- Closes the front left corner of a mobile robot's base, between a front cover and a side cover. It takes the first knock from trolleys and door frames.
- Datum: drive axle, centre line and floor.
- The front cover ends 170 mm left of centre. Its section there is 390 mm ahead at 27 mm high, 431 mm at 96 and 135 mm, and 415 mm at 160 mm.
- The side cover's face is 273 mm left of centre; its edge has the same section, 61 mm further back.
- The floor plate's underside is at 28.5 mm, with M4 threads at (362 ahead, 188 left) and (342, 222).
- A plate above has its underside at 160 mm. A Ø4 pin hangs 6 mm below it at (381, 198).
- A dented one must come off without moving its neighbours.
- 100 a year, wiped with disinfectant.

The corner has to carry the front cover's section round to the side. I do that with one flat run in plan, so every bend is straight and parallel. It can then be laser cut from 1.5 mm DC01 and folded on a press brake with no tool of its own. A dent costs one small sheet.

Four bends follow the section and turn a 24 mm lip inward at top and bottom. The upper lip has a single 4.6 mm hole for the pin. The lower one lies under the floor plate and takes two M4 screws. With those out, the corner drops off its pin and pulls away, while the front and side covers stay put.

The faces stop 1.3 mm short of the front corner line and 2.5 mm short of the side one, so painted edges don't rub. The lips are cut back a further 17 mm at both ends to clear those of the neighbours. It is small enough to tumble, which breaks the edges before powder coating.

The model, in CadQuery:

```python
"""Left nose corner."""

import math
import cadquery as cq

CLEAR = {2: 2.4, 2.5: 2.9, 3: 3.4, 4: 4.5, 5: 5.5, 6: 6.6, 8: 9}
HALF_WIDTH, HALF_NOSE, FACET = 273, 170, 61
SHEET, BEND_R, LIP, SEAM = 1.5, 1.5, 24, 0.7
SKIRT_Z, SLOT = 27, (160, 213)
NOSE = [(-390, SKIRT_Z), (-431, 96), (-431, 135), (-415, SLOT[0])]  # (x, z) on the centre line
COVER_SCREW = 15  # from a cover's face to its screws
PIN_HOLE = 4.6
CORNER_SCREWS, SKIRT_SCREWS = (0.35, 0.72), (0.25, 0.58)  # along a corner cover, above and below


def folded(rows, t, r, plane):
    """Sheet with parallel bends. rows: (x, y, from, to), the corners of one face and how far each
    bend runs along the plane's z. The metal lies to the left of the way through the rows."""
    corners = [cq.Vector(x, y, 0) for x, y, *_ in rows]
    ways = [(b - a).normalized() for a, b in zip(corners, corners[1:])]
    turns = [0, *(math.atan2(a.cross(b).z, a.dot(b)) for a, b in zip(ways, ways[1:])), 0]
    radii = [r + t if turn > 0 else r for turn in turns]
    backs = [radius * math.tan(abs(turn) / 2) for radius, turn in zip(radii, turns)]
    body = cq.Workplane("XY")
    for k, way in enumerate(ways):
        left = cq.Vector(-way.y, way.x, 0)
        start, end = corners[k] + way * backs[k], corners[k + 1] - way * backs[k + 1]
        run = (end - start).Length
        (a0, a1), (b0, b1) = rows[k][2:], rows[k + 1][2:]
        flat = (
            cq.Workplane(cq.Plane(start, way, left))
            .polyline([(0, -a0), (run, -b0), (run, -b1), (0, -a1)])
            .close()
            .extrude(t)
        )
        body = body.union(flat)
        turn = turns[k + 1]
        if turn:
            side = math.copysign(1, turn)
            centre = side * radii[k + 1]
            bend = (
                cq.Workplane(cq.Plane(end, left, way * -1))
                .polyline([(0, -b0), (t, -b0), (t, -b1), (0, -b1)])
                .close()
                .revolve(abs(math.degrees(turn)), (centre, 0, 0), (centre, -side, 0))
            )
            body = body.union(bend)
    return cq.Workplane(obj=body.val().moved(cq.Location(plane)))


def cover_plane():
    across = cq.Vector(FACET, HALF_WIDTH - HALF_NOSE, 0).normalized()
    return cq.Plane((0, 0, 0), (across.y, -across.x, 0), across * -1)


def cover(profile):
    """A right corner cover that follows the profile, with a fixing lip below and above."""
    plane, rows = cover_plane(), []
    for x, z in profile:
        a = plane.toLocalCoords(cq.Vector(x + FACET, HALF_WIDTH, z))
        b = plane.toLocalCoords(cq.Vector(x, HALF_NOSE, z))
        rows.append((a.x, z, a.z + SEAM * 3.6, b.z - SEAM * 1.8))
    lips = [(x + LIP, z, a + 17, b - 17) for x, z, a, b in (rows[0], rows[-1])]
    return folded([lips[0], *rows, lips[1]][::-1], SHEET, BEND_R, plane)


def corner_spots(x, shares):
    inset = cover_plane().xDir * COVER_SCREW
    return [
        (x + FACET * f + inset.x, HALF_NOSE + (HALF_WIDTH - HALF_NOSE) * f + inset.y)
        for f in shares
    ]


def make_right_nose_corner():
    skirt_holes = (
        cq.Workplane("XY", origin=(0, 0, SKIRT_Z))
        .pushPoints(corner_spots(NOSE[0][0], SKIRT_SCREWS))
        .circle(CLEAR[4] / 2)
        .extrude(SHEET)
    )
    pin_hole = (
        cq.Workplane("XY", origin=(0, 0, SLOT[0]))
        .pushPoints(corner_spots(NOSE[-1][0], CORNER_SCREWS[:1]))
        .circle(PIN_HOLE / 2)
        .extrude(-SHEET)
    )
    return cover(NOSE).cut(skirt_holes).cut(pin_hole)


part = make_right_nose_corner()

result = part.mirror("XZ")
```
